Lower body half of a palm-sized toy pet, with two front paws. Origin on the ground under the widest section, nose −y, mm.

- Upper shell: meets at z = 17 on an oval 40 wide, y −26.5 to 29; screws (±14.8, −5.9), (±11.3, 19.5).
- Gearbox: underside z = 4.4; screws (0, −2), (0, 14); dowels 1.6 x 1.8 at (0, −9.4), (0, 8). Side covers end at z = 3.9, x = ±11.1.
- Wheels: 14 x 3, centred (±13.5, 5, 7). The nose needs its own ground support.
- Port board: underside z = 12.6, screws (±7, 23); USB socket 8.94 x 3.2 on top, facing rear. Knob 1.5 square at y = 19 slides 2 crosswise through the belly.
- Microphone: 4 x 1.5, underside (0, −17.6, 4.2), hears downward.
- Face: oval 33.6 x 29, centred (0, −17, 23.1), leaning back 20°.

All screws 1.7 x 6. Load: 70 N down at y = −5.8. Yearly: 200,000.

Nearly everything in the pet stands on this piece, so it is one ABS moulding that carries their seats. The wall is 1.4 mm. A 0.55 mm tongue along the sides locates the upper shell.

A smooth pad at y = −13.5 supports the nose. Under the 70 N press it takes 70 x 10.8 / 18.5 = 41 N. Two rear pads stop 0.5 mm above the ground and only touch if the pet rocks back.

The gearbox sits on two screw seats, and two dowel holes place it. A blow on a wheel comes from below and lifts that side of the gearbox. The rail under the other side cover then keeps it from tipping, and the two gearbox screws hold it down, with (13.5 + 11.1) / 11.1 = 2.2 times the blow between them. The wheel slots are 4.2 x 14.4 mm, which leaves 0.6 mm at each side of the tyre.

The shell's screws enter from below through deep wells, tied to the side wall by ribs. The paws' tops face away from the mould's draw, so a front slide forms them. The port's sides lean 3 degrees so that the mould halves shut off cleanly.

The model, in CadQuery:

```python
"""Base."""

import cadquery as cq
from math import cos, hypot, pi, radians, sin, tan

DRAFT, BOSS_DRAFT, SHUT_OFF = 0.6, 1.2, 3
HALF_W, NOSE, RUMP, CROWN = 20, 26.5, 29, 38
PLAN_FULL, CROWN_FULL = 2.45, 2.4
SEAM, BELLY, SOLE = 17, 1.5, 0.6  # seam height, ground clearance and the flat share of the belly
WALL, LIP, TONGUE, LIP_H, LIP_PLAY, LIP_FRONT, LIP_BACK = 1.4, 0.7, 0.55, 0.6, 0.1, -15, 24
TOES, TOE_Z, TOE_W, TOE_H, TOE_ROOT_Y = [(8.8, -23), (12.3, -21.8)], 4.4, 5.4, 4, -9
SKID_Y, SKID_D, HEEL, HEEL_LIFT = -13.5, 5, (6.5, 13), 0.5
FACE_Y, FACE_Z, FACE_TILT, FACE_W, FACE_H, FACE_LAND = -17, 23.1, 20, 33.6, 29, 0.6
FACE = cq.Plane(origin=(0, FACE_Y, FACE_Z), xDir=(1, 0, 0), normal=(0, -cos(radians(FACE_TILT)), sin(radians(FACE_TILT))))
DOME_BACK = -2.8
SCREW_L = 6
PILOT_D = 1.35
CLEAR_D = 1.9
HEAD_ROOM_D = 3.6
BOSS_D = 3.6
WELL_D = HEAD_ROOM_D + 1.9
SHELL_SCREWS = [(side * x, y) for x, y in ((14.8, -5.9), (11.3, 19.5)) for side in (1, -1)]
SHELL_SCREW_Z = SEAM - WALL
TYRE_D = 14
TYRE_W = 3
TRACK = 27
AXLE_Y = 5
AXLE_Z = TYRE_D / 2
BOX_BOTTOM = 4.4
BOX_SCREWS, BOX_SCREW_Z = [(0, -2), (0, 14)], 3.2
DOWELS, DOWEL_D, DOWEL_L, RAIL_X, RAIL_Y = [(0, -9.4), (0, 8)], 1.6, 1.8, (10.35, 12), (-10.5, 12.6)
COVER_BOTTOM = 3.9
PEG_PLAY = 0.12
BOARD = 0.8
MIC_D, MIC_H, MIC_Y, MIC_Z, MIC_PORT_D = 4, 1.5, -17.6, 4.2, 2
PORT_W, PORT_H = 9.4, 3.6
PORT_Z, PORT_SCREWS = SEAM - PORT_H - BOARD, [(7, 23), (-7, 23)]
PORT_PLAN = [(8.2, 17.2), (8.2, 20.6), (9.1, 21.5), (9.1, 24.6), (4.9, 27.5)]
SWITCH_Y = 19
KNOB = 1.5
KNOB_TRAVEL = 2
FAR = 60


def loop(points):
    """A smooth closed curve through the points."""
    edge = cq.Edge.makeSpline([cq.Vector(p) for p in points], periodic=True, parameters=list(range(len(points) + 1)))
    return cq.Wire.assembleEdges([edge])


def full(a, b, power):
    return (abs(a) ** power + abs(b) ** power) ** (1 / power)


def both_sides(half):
    """A whole outline from the points of its left half."""
    return [*half, *((-x, y) for x, y in reversed(half))]


def post(x, y, z0, z1, d, taper=DRAFT):
    """A round boss or core pin, d across at z0, that narrows toward z1 by its draft."""
    foot, up, high = cq.Vector(x, y, z0), cq.Vector(0, 0, 1 if z1 > z0 else -1), abs(z1 - z0)
    if taper:
        return cq.Solid.makeCone(d / 2, d / 2 - high * tan(radians(taper)), high, foot, up)
    return cq.Solid.makeCylinder(d / 2, high, foot, up)


def bore(x, y, z0, z1, d, lead=0.3, taper=0):
    """A cored hole from its mouth at z0 to z1, with a lead-in."""
    return post(x, y, z0, z1, d, taper).fuse(post(x, y, z0, z0 + (lead if z1 > z0 else -lead), d + 1.5 * lead, 45))


def brick(x0, x1, y0, y1, z0, z1):
    return cq.Solid.makeBox(x1 - x0, y1 - y0, z1 - z0, cq.Vector(x0, y0, z0))


def wall(x0, x1, y0, y1, z0, z1, taper=DRAFT):
    """A wall or rib on the outline at z0, drafted toward z1."""
    lean = abs(z1 - z0) * tan(radians(taper))
    outlines = []
    for z, k in ((z0, 0), (z1, lean)):
        corners = [(x0 + k, y0 + k), (x1 - k, y0 + k), (x1 - k, y1 - k), (x0 + k, y1 - k)]
        outlines.append(cq.Wire.makePolygon([cq.Vector(x, y, z) for x, y in corners], close=True))
    return cq.Solid.makeLoft(outlines, True)


def plan(inset=0.0, size=1.0, z=0.0):
    """The body's outline seen from above, inset under the skin and scaled."""
    points = []
    for k in range(24):
        across, along = sin(k * pi / 12), cos(k * pi / 12)
        r = size / full(across, along, PLAN_FULL)
        points.append((r * across * (HALF_W - inset), r * along * ((RUMP if along > 0 else NOSE) - inset), z))
    return loop(points)


def skin(inset=0.0):
    """The whole egg, or what lies deeper than inset under its skin."""
    sole = SOLE * HALF_W / (HALF_W - inset)
    below = [(sole + (1 - sole) * sin(radians(a)), SEAM - (SEAM - BELLY - inset) * cos(radians(a))) for a in (0, 12, 26, 42, 58, 74)]
    rays = [(cos(radians(a)), sin(radians(a))) for a in (0, 12, 24, 36, 48, 59, 70, 80, 87)]
    above = [(c / full(c, s, CROWN_FULL), SEAM + (CROWN - SEAM - inset) * s / full(c, s, CROWN_FULL)) for c, s in rays]
    return cq.Solid.makeLoft([plan(inset, size, z) for size, z in below + above])


def spread(x, y, inset):
    return full(x / (HALF_W - inset), y / ((RUMP if y > 0 else NOSE) - inset), PLAN_FULL)


def in_body(p):
    if p.z > SEAM:
        return full(spread(p.x, p.y, 0), (p.z - SEAM) / (CROWN - SEAM), CROWN_FULL) < 1
    return hypot(max(spread(p.x, p.y, 0) - SOLE, 0) / (1 - SOLE), (SEAM - p.z) / (SEAM - BELLY)) < 1


def oval_points(inset):
    return [((FACE_W / 2 - inset) * sin(k * pi / 10), (FACE_H / 2 - inset) * cos(k * pi / 10)) for k in range(20)]


def rim_height(x, y):
    """How far the skin stands out of the face's plane at (x, y)."""
    low, high = -8, 16
    while high - low > 1e-4:
        z = (low + high) / 2
        low, high = (z, high) if in_body(FACE.toWorldCoords((x, y, z))) else (low, z)
    return low


def face_opening():
    """What the shells give up to the face: the seat of the dome's skirt, and a narrow land round it."""
    heights = [rim_height(x, y) for x, y in oval_points(0)]

    def on_rim(inset):
        return [FACE.toWorldCoords((x, y, z)) for (x, y), z in zip(oval_points(inset), heights)]

    seat = loop([FACE.toWorldCoords((x, y, DOME_BACK)) for x, y in oval_points(FACE_LAND)])
    land = [loop(on_rim(FACE_LAND)), loop(on_rim(-0.6)), loop([(p.x, -FAR, p.z) for p in on_rim(-1.5)])]
    return cq.Solid.makeLoft([seat, *land], True)


def toe(x, tip):
    """A round-ended, flattened toe that swells a little toward the belly."""
    r, length = TOE_W / 2, TOE_ROOT_Y - tip
    mid, end = radians(-45.5), radians(-1)
    part = (
        cq.Workplane("XY")
        .moveTo(0, 0)
        .threePointArc((r * cos(mid), r + r * sin(mid)), (r * cos(end), r + r * sin(end)))
        .lineTo(r + length * tan(radians(1)), length)
        .lineTo(0, length)
        .close()
        .revolve(360, (0, 0, 0), (0, 1, 0))
    )
    return part.val().transformGeometry(cq.Matrix([[1, 0, 0, x], [0, 1, 0, tip], [0, 0, TOE_H / TOE_W, TOE_Z], [0, 0, 0, 1]]))


def skid(x, y, low):
    """A round pad under the belly, down to the height low."""
    high = BELLY - low
    radius = (SKID_D ** 2 / 4 + high ** 2) / (2 * high)
    return cq.Workplane("XY", origin=(x, y, low + radius)).sphere(radius).intersect(brick(-FAR, FAR, -FAR, FAR, -1, BELLY + WALL / 2))


def screw_wells():
    """The counterbores and clearance holes of the screws that go in from below."""
    places = [(x, y, SHELL_SCREW_Z) for x, y in SHELL_SCREWS] + [(x, y, BOX_SCREW_Z) for x, y in BOX_SCREWS]
    return [post(x, y, z, 0, HEAD_ROOM_D, -BOSS_DRAFT).fuse(post(x, y, z - 1, z + WALL + 0.01, CLEAR_D, 0)) for x, y, z in places]


def port_notch():
    return wall(-PORT_W / 2, PORT_W / 2, RUMP - 4, FAR, SEAM - PORT_H, SEAM + 2, -SHUT_OFF)


fittings = (
    cq.Workplane("XY")
    # Screw wells, tied to the side wall
    .add([post(x, y, SEAM, 0, WELL_D, -BOSS_DRAFT) for x, y in SHELL_SCREWS])
    .add([wall(min(x, 2 * x), max(x, 2 * x), y - 0.5, y + 0.5, SEAM - 1, 0, -DRAFT) for x, y in SHELL_SCREWS])
    # Seats and dowel bosses for the gearbox, a rail under each of its covers, and posts for the port board
    .add([post(x, y, BOX_BOTTOM, 0, WELL_D, -DRAFT) for x, y in BOX_SCREWS])
    .add([post(x, y, BOX_BOTTOM - 0.1, 0, BOSS_D, -DRAFT) for x, y in DOWELS])
    .add([wall(*sorted(side * x for x in RAIL_X), *RAIL_Y, COVER_BOTTOM, 0, -DRAFT) for side in (1, -1)])
    .add([post(x, y, PORT_Z, 0, BOSS_D, -BOSS_DRAFT) for x, y in PORT_SCREWS])
    # The microphone's cup
    .add(post(0, MIC_Y, MIC_Z + MIC_H, 0, MIC_D + 2.2, -DRAFT))
    .combine()
    .intersect(skin(WALL / 2))
)

paws = (
    cq.Workplane("XY")
    .add([toe(side * x, tip) for x, tip in TOES for side in (1, -1)])
    .combine()
    .cut(skin(WALL / 2))
)

lip = cq.Workplane(
    obj=cq.Solid.extrudeLinear(
        plan(LIP + LIP_PLAY, z=SEAM), [plan(LIP + LIP_PLAY + TONGUE, z=SEAM)], cq.Vector(0, 0, LIP_H)
    )
).intersect(brick(-FAR, FAR, LIP_FRONT, LIP_BACK, 0, FAR))

base = (
    cq.Workplane(obj=skin())
    .cut(skin(WALL))
    .cut(brick(-FAR, FAR, -FAR, FAR, SEAM, FAR))
    .union(lip)
    .cut(face_opening())
    .union(fittings)
    .union(paws)
    .union(skid(0, SKID_Y, 0))
    .union(skid(*HEEL, HEEL_LIFT))
    .union(skid(-HEEL[0], HEEL[1], HEEL_LIFT))
)
for well in screw_wells():
    base = base.cut(well)
for x, y in PORT_SCREWS:
    base = base.cut(bore(x, y, PORT_Z, PORT_Z + BOARD - SCREW_L - 0.6, PILOT_D))
for x, y in DOWELS:
    base = base.cut(bore(x, y, BOX_BOTTOM - 0.1, BOX_BOTTOM - DOWEL_L - 0.2, DOWEL_D + PEG_PLAY))

# The microphone's seat and its sound hole under the chin
base = base.cut(bore(0, MIC_Y, MIC_Z + MIC_H, MIC_Z, MIC_D + 0.15)).cut(post(0, MIC_Y, 0, MIC_Z, MIC_PORT_D, 0))

# Slots for the wheels and the power slide
wheel_slots = (
    cq.Workplane("XY")
    .pushPoints([(TRACK / 2, AXLE_Y), (-TRACK / 2, AXLE_Y)])
    .rect(TYRE_W + 1.2, TYRE_D + 0.4)
    .extrude(AXLE_Z)
    .edges("|Z")
    .fillet(0.8)
)
switch_slot = (
    cq.Workplane("XY")
    .center(0, SWITCH_Y)
    .rect(KNOB + KNOB_TRAVEL + 0.6, KNOB + 0.6)
    .extrude(AXLE_Z)
    .edges("|Z")
    .fillet(0.3)
)
base = base.cut(wheel_slots).cut(switch_slot)

# The charging port, and the slot for its board's edge
board_slot = (
    cq.Workplane("XY", origin=(0, 0, PORT_Z))
    .polyline(both_sides([(x + 0.1, y + 0.1) for x, y in PORT_PLAN[-2:]]))
    .close()
    .extrude(SEAM + 2 - PORT_Z, taper=-DRAFT)
)
base = base.cut(port_notch()).cut(board_slot)

result = base
```
